The topmost of ten stacked chip trays needs a lid that users can see through. Datum: centre of that tray's flat shoulder, on which the lid sits.

- Outline: 50.8 mm square, rear left corner cut 3.5 mm.
- Tray field below: 45.7 mm square at its foot, 1.46 mm high, sides leaning in 5°, rear left corner cut 2 mm. Pockets fill its middle 39.8 mm.
- The field's right side has a ramp 8 mm wide, centred 10 mm behind the middle. It rises inward at 30° from 23.2 mm off centre.
- Gap over pockets: under 0.1 mm.
- Above: two fixed rails run front to back, 21.3 mm each side, undersides at 4 mm.
- Load: up to 13 N, from the tray's shoulder to the rails. A sprung finger at the rear takes 2 N.
- Static-dissipative, washed in deionised water, -20 to 60 °C.
- Quantity: 50,000 a year.

Clear static-dissipative polycarbonate lets the dies be seen, and its low shrinkage, about 0.6%, suits a close nest. A polished straight-pull injection mould gives the clear faces.

The recess is 46 mm square, which leaves 0.15 mm a side round the tray's field. At 1.49 mm deep, its ceiling stands 0.03 mm over the pockets while the rim takes the load.

On top, a raised field reaches 4 mm and carries the rails close to its edges. The rim stops at 2.54 mm, which matches the 2.51 mm middle, so both cool alike. The step between them is only about 1.1 mm thick and would freeze early. Where the tray has its ramp, the lid therefore has one too, 2.1 mm thick, so that an edge gate there can pack the field. Inside the recess the ramp is 7.4 mm wide, 0.3 mm clear at each end. Drafts are 1° on the rim and 5° on the nest.

CAD program (build123d, mm):

```python
"""Cover. A tray without pockets."""

from math import radians, sqrt, tan
from build123d import *

TRAY, TRAY_H, RIM_H, TRAY_R, BLEND_R = 50.8, 4, 2.54, 0.6, 0.2
FIELD, NEST_PLAY, LID_GAP = 45.7, 0.15, 0.03  # the field nests in the recess above, just under its ceiling
FIELD_H = TRAY_H - RIM_H
RECESS, RECESS_H = FIELD + 2 * NEST_PLAY, FIELD_H + LID_GAP
RIM_DRAFT = 1
NEST_DRAFT = 5
CUT_CORNER = 3.5  # keys the stack at the rear left
FEED_W, FEED_FOOT, FEED_SLOPE = 8, 23.2, 30  # at the gate the step is a ramp, a full wall that packs the field
FEED_Y = 10  # gate and ramp lie this far behind the middle, in line with the tray's ramp


def slope(angle):
    return tan(radians(angle))


def outline(size):
    """A square with the cut corner, parallel all round to the tray's edge."""
    with BuildSketch() as square:
        Rectangle(size, size)
        rear_left = square.vertices().group_by(Axis.Y)[-1].sort_by(Axis.X)[0]
        chamfer(rear_left, CUT_CORNER - (TRAY - size) * (1 - 1 / sqrt(2)))
        fillet(square.vertices(), TRAY_R)
    return square.sketch


with BuildPart() as cover:
    # Rim
    with BuildSketch(Plane.XY.offset(RIM_H)):
        add(outline(TRAY))
    extrude(amount=-RIM_H, taper=RIM_DRAFT)
    # Raised field
    with BuildSketch(Plane.XY.offset(RIM_H)):
        add(outline(FIELD))
    extrude(amount=FIELD_H, taper=NEST_DRAFT)
    shoulder, top = cover.faces().filter_by(Plane.XY).sort_by(Axis.Z)[-2:]
    fillet(shoulder.inner_wires()[0].edges() + top.edges(), BLEND_R)
    # Recess, whose ceiling shuts the pockets below
    with BuildSketch():
        add(outline(RECESS))
    extrude(amount=RECESS_H, taper=NEST_DRAFT, mode=Mode.SUBTRACT)
    foot, ceiling = cover.faces().filter_by(Plane.XY).sort_by(Axis.Z)[:2]
    fillet(foot.edges() + ceiling.edges(), BLEND_R)
    # Feed ramp at the right side: cut from the field, and filled in the recess with the nest's play
    for z, play, mode in (RIM_H, 0, Mode.SUBTRACT), (0, NEST_PLAY, Mode.ADD):
        with BuildSketch(Plane.XZ.offset(-FEED_Y)):
            x = FEED_FOOT + play
            Polygon((x, z), (x, z + RECESS_H), (x - RECESS_H / slope(FEED_SLOPE), z + RECESS_H), align=None)
        extrude(amount=FEED_W / 2 - 2 * play, both=True, mode=mode)

result = cover.part
```
